- Job: lead about 85 W from a power converter into the end lid of a dry, round underwater housing. The sea cools the lid's outside.
- Datum: the lid's inner ring face, and the housing's axis.
- Converter: its flat cooling face lies 55 mm below the axis, 110 mm wide, from 15 to 215 mm off the lid. It has four M4 threads, 10 mm deep, 44 mm to each side, at 35 and 125 mm from the lid.
- Lid: the flat ring spans radii 68 to 90 mm. It has two M6 threads, 17 mm deep, 14 mm to each side and 76 mm below the axis.
- The housing's bore has a radius of 90 mm. Stay clear of it, so that the tube slides on.
- Aim for under 25 K along the part itself.
- 12 a year.

Heat must turn a corner, from a face parallel to the axis into one across it. One block of aluminium does that with a single greased joint at each end; a bent sheet would be too thin to carry the heat.

A flange 110 × 12 mm lies on the converter and reaches 145 mm from the lid. Alone, over a mean path of 80 mm, it would cost 85 × 0.08 / (167 × 0.00132) = 31 K. A rib of 62 × 15 mm below it raises the section to 2,170 mm², with the bolt holes taken off, and brings that to about 19 K. It also more than doubles the contact with the lid's ring.

The rib's corners lie at a radius of 87.7 mm, 2.3 mm clear of the bore. Two 7 mm holes run its full 115 mm for long M6 bolts, drilled from both ends. Four 4.5 mm holes take the converter's screws beside the rib. Inside a dry housing it needs no coating.

The part in FreeCAD (millimetres):

```python
"""Heat shoe. Bolted over heat paste to the thrust converter and the wetted stern lid, clear of the tube: 0.35 K/W with both pasted joints, or 30 K at 85 W, of which the shoe itself takes about 19 K"""

import FreeCAD as App
import Part
from FreeCAD import Vector

Y = Vector(0, 1, 0)
Z = Vector(0, 0, 1)
SIDES = (1, -1)  # port, starboard
CLEAR = {3: 3.4, 4: 4.5, 5: 5.5, 6: 6.6, 8: 9}
TRAY_T = 3
MODULES = {"thrust": (110, 200, 52, 115), "service": (100, 70, 30, 262), "fuses": (110, 44, 26, 50), "fibre": (100, 50, 22, 246)}  # wide, long, high, from the stern lid
SHOE_L, SHOE_GRIP, SHOE_RIB, SHOE_BOLT = 145, 12, (62, 115, 15), (14, -76)  # the heat shoe under the thrust converter
SHOE_HOLES = [(s * 44, y) for y in (35, 125) for s in SIDES]


def block(x, y, z):
    return Part.makeBox(x[1] - x[0], y[1] - y[0], z[1] - z[0], Vector(x[0], y[0], z[0]))


def drill(shape, spots, way, d, depth):
    return shape.cut([Part.makeCylinder(d / 2, depth, Vector(*spot), way) for spot in spots])


SHOE_TOP = -TRAY_T - MODULES["thrust"][2]

half, flange = MODULES["thrust"][0] / 2, SHOE_TOP - SHOE_GRIP
shoe = block((-half, half), (0, SHOE_L), (flange, SHOE_TOP))
shoe = shoe.fuse(block((-SHOE_RIB[0] / 2, SHOE_RIB[0] / 2), (0, SHOE_RIB[1]), (flange - SHOE_RIB[2], flange))).removeSplitter()
shoe = drill(shoe, [(*p, flange) for p in SHOE_HOLES], Z, CLEAR[4], SHOE_GRIP)
shoe = drill(shoe, [(s * SHOE_BOLT[0], 0, SHOE_BOLT[1]) for s in SIDES], Y, 7, SHOE_RIB[1])

result = shoe
Part.show(result)
```
